Design the pressure barrel of a double-acting air cylinder, 32 mm bore, 5 mm stroke, 10 bar, 5,000 a year. Take the rear end face as datum, with the ports on the -y side.

The piston is 14.1 mm long over its buffers and stops against cap faces that lie 1.2 mm inside each end of the barrel. Its soft lips measure 32.8 mm free and must enter undamaged. Each cap has a 31.94 mm spigot, 3.3 mm long, with an O-ring between 1.2 and 2.5 mm from the seam.

On a 32 mm square, four M10 x 1 screws enter 10 mm from the rear. Two more enter 10 mm from the front, at (16, -16) and (-16, 16). At the other two corners, 8 mm guide rods dip 4 mm into the front.

Type 8 switches slide along the other three sides, in pairs 9 mm apart: 5.4 mm mouth, 6.7 x 3.5 mm inside. Keep within 60 mm square.

Length follows from the piston: 14.1 + 5 + 2 x 1.2 = 21.5 mm. Slots, port band and corner channels are the same all along, so this is a length of hollow 6063-T6 extrusion, faced, bored, drilled, tapped and anodised.

The section is 50 mm square. Slot floors lie 20 mm from the axis, which leaves 4 mm to the bore. The thinnest pressure wall is beside the M10 threads: 22.6 - 5 - 16 = 1.6 mm, or about 10 MPa at 10 bar.

Both ends of the bore open to 33 mm over 1.2 mm. That is wider than the free lips, and it ends where the O-rings begin, so they seal on the straight bore.

Two corners are tapped right through; the screws meeting there stay 1.5 mm apart. The guide corners are tapped only 12.5 mm from the rear. Beyond that a plain 9 mm channel clears the rods by 0.5 mm all round.

CAD program (CadQuery, mm):

```python
"""Barrel."""

import cadquery as cq

BORE = 32
BARREL_W = 50
BARREL_L = 21.5
BARREL_R = 11
BAND_H = 1.8  # on the barrel
BAND_ROOT = 20
BAND_TOP = 18.5
PROFILE_R = 0.3
TUMBLED_R = 0.2  # the edges of the end faces
EDGE = 0.3
SLOT_SIDES = (-90, 0, 90)
SLOT_PITCH = 9
SLOT_FLOOR = 20
SLOT_W = 6.7
SLOT_H = 3.5
SLOT_MOUTH = 5.4
CORNER_SQUARE = 32
CORNER = CORNER_SQUARE / 2
SCREW_CORNERS = [(CORNER, -CORNER), (-CORNER, CORNER)]
GUIDE_CORNERS = [(-CORNER, -CORNER), (CORNER, CORNER)]
SCREW_D, SCREW_PITCH = 10, 1
CHANNEL_D = SCREW_D - SCREW_PITCH
CHANNEL_THREAD = 12.5
LEAD_L, LEAD_R = 1.2, 0.5  # the mouth of this lead-in is wider than the free lips
PLATE_EDGE = 0.15


def port_band(width, height, length):
    """The port band on the -y side of a body; it reaches 1 mm into the body."""
    root, top, side = BAND_ROOT / 2, BAND_TOP / 2, -width / 2
    return (
        cq.Workplane("XY")
        .polyline([(-root, side + 1), (-root, side), (-top, side - height), (top, side - height), (root, side), (root, side + 1)])
        .close()
        .extrude(length)
        .edges("|Z and <Y")
        .fillet(PROFILE_R)
    )


def slot_pair(width, length):
    """Two T-slots on the +y side."""
    places = cq.Workplane("XY").center(0, SLOT_FLOOR).rarray(SLOT_PITCH, 1, 2, 1)
    slots = places.rect(SLOT_W, SLOT_H, centered=(True, False)).extrude(length)
    mouths = (
        cq.Workplane("XY")
        .center(0, SLOT_FLOOR)
        .rarray(SLOT_PITCH, 1, 2, 1)
        .rect(SLOT_MOUTH, width / 2, centered=(True, False))
        .extrude(length)
    )
    return slots.union(mouths)


def profiled_body(width, radius, band, length):
    """A rounded square with six T-slots, and a port band of that height."""
    body = cq.Workplane("XY").box(width, width, length, centered=(True, True, False)).edges("|Z").fillet(radius)
    slots = slot_pair(width, length)
    for side in SLOT_SIDES:
        body = body.cut(slots.rotate((0, 0, 0), (0, 0, 1), side))
    body = (
        body.edges("|Z")
        .filter(lambda e: min(abs(e.Center().x), abs(e.Center().y)) < SLOT_PITCH)
        .fillet(PROFILE_R)
    )
    return body.union(port_band(width, band, length))


def turned(points):
    """A solid of revolution about z, from its (radius, z) outline."""
    return cq.Workplane("XZ").polyline(points).close().revolve(360, (0, 0, 0), (0, 1, 0))


def through_hole(d, length, edge_below, edge_above):
    """A hole from z = 0 to length, with a chamfer at each mouth that has one."""
    r = d / 2
    below = [(r + edge_below, 0), (r, edge_below)] if edge_below else [(r, 0)]
    above = [(r, length - edge_above), (r + edge_above, length)] if edge_above else [(r, length)]
    return turned([(0, 0), *below, *above, (0, length)])


r = BORE / 2
bore = turned([(0, 0), (r + LEAD_R, 0), (r, LEAD_L), (r, BARREL_L - LEAD_L), (r + LEAD_R, BARREL_L), (0, BARREL_L)])
tapped_through = through_hole(SCREW_D, BARREL_L, PLATE_EDGE, PLATE_EDGE)
tapped_rear = through_hole(SCREW_D, CHANNEL_THREAD, PLATE_EDGE, 0)
channel = through_hole(CHANNEL_D, BARREL_L, 0, EDGE)

barrel = profiled_body(BARREL_W, BARREL_R, BAND_H, BARREL_L)
barrel = barrel.faces("<Z or >Z").edges().fillet(TUMBLED_R)
barrel = barrel.cut(bore)
for x, y in SCREW_CORNERS:
    barrel = barrel.cut(tapped_through.translate((x, y, 0)))
for x, y in GUIDE_CORNERS:
    barrel = barrel.cut(channel.translate((x, y, 0))).cut(tapped_rear.translate((x, y, 0)))

result = barrel
```
